Two of these, one in front of the uprights and one behind, form the top beam of a 196 kN press. Each takes 98 kN upward at mid-length and is held down by 49 kN at each end.

Measure from the press's centre and the thrust plate's top face:

- Uprights: flanges 46 mm wide, centred 273 mm left and right. Each has two 17.5 mm holes for M16 bolts, at heights 26.5 and 73.5. Washers are 30 mm across.
- The beam members' facing sides stand 102 mm apart, against 1 mm shims on the uprights.
- Thrust plate: 200 mm long, 15 thick, reaching 85 mm to front and rear, underneath.
- Between the members: a central rib 80 high, a cover 240 x 2.5 with its top at 96, and 10 mm spring rods 192 mm out at height 6.

The beam may be up to 610 mm wide. Damp garages; 6,000 a year.

Rolled S355 channel, 100 x 46 mm with a 4.5 mm web, gives a deep section with no folding or long seams. It is sawn to 596 mm. The back faces the uprights, so the bolts clamp the web flat against the shims.

A bare channel would not do. 49 kN x 273 mm over about 35 cm³ is 382 MPa, above the 355 MPa yield. The thrust plate and cover, welded to both channels, close the middle into a box. I estimate 290 MPa there and 330 at the ends of the plate's seams, still to be tested. 

Each M16 bolt puts 24,500 / (16 x 4.5) = 340 MPa on the web; at 4 mm it would be 383, above yield.

The washers reach 38.5 mm from mid-height, but the root fillets start at about 34. Spot faces of 32 mm cut the fillets down to the web, so the washers lie flat.

CAD program (build123d, mm):

```python
"""Beam channel. The origin lies on its back, at mid-length and mid-height: 50 above the thrust plate's top face and 51 from the press's centre."""

from collections import namedtuple
from build123d import *

Channel = namedtuple("Channel", "width web root toe root_r toe_r")
CHANNEL_H = 100
BEAM_CHANNEL = Channel(46, 4.5, 9.3, 5.9, 7, 3)  # GOST 8240 No. 10U
M16_HOLE = 17.5
BEAM_L, BEAM_BOLT_X, BEAM_BOLT_PITCH = 596, 273, 47
BEAM_SPOT_D = 32  # spot faces take the root fillets down to the web, so that the washers lie flat
SIDES = (-1, 1)


def channel_section(width, web, root, toe, root_r, toe_r):
    """A channel with its back on x = 0 and its flanges toward +x."""
    half = CHANNEL_H / 2
    with BuildSketch() as section:
        Polygon((0, -half), (width, -half), (width, toe - half), (web, root - half),
                (web, half - root), (width, half - toe), (width, half), (0, half), align=None)
        fillet([v for v in section.vertices() if abs(v.X - web) < 0.01], root_r)
        fillet([v for v in section.vertices() if v.X > width - 0.01 and abs(v.Y) < half - 0.01], toe_r)
    return section.sketch


def cross_channel(section, length, hole_d, holes):
    """A taper-flange channel along x, its back on y = 0, with bolt holes at (x, z) in its web."""
    with BuildPart() as channel:
        extrude(Plane.YZ * channel_section(*section), length / 2, both=True)
        with BuildSketch(Plane.XZ):
            with Locations(holes):
                Circle(hole_d / 2)
        extrude(amount=-section.web, mode=Mode.SUBTRACT)
    return channel.part


bolts = [(s * BEAM_BOLT_X, t * BEAM_BOLT_PITCH / 2) for s in SIDES for t in SIDES]
with BuildPart() as channel:
    add(cross_channel(BEAM_CHANNEL, BEAM_L, M16_HOLE, bolts))
    with BuildSketch(Plane.XZ.offset(-BEAM_CHANNEL.web)):
        with Locations(bolts):
            Circle(BEAM_SPOT_D / 2)
    extrude(amount=-BEAM_CHANNEL.width, mode=Mode.SUBTRACT)

result = channel.part
```
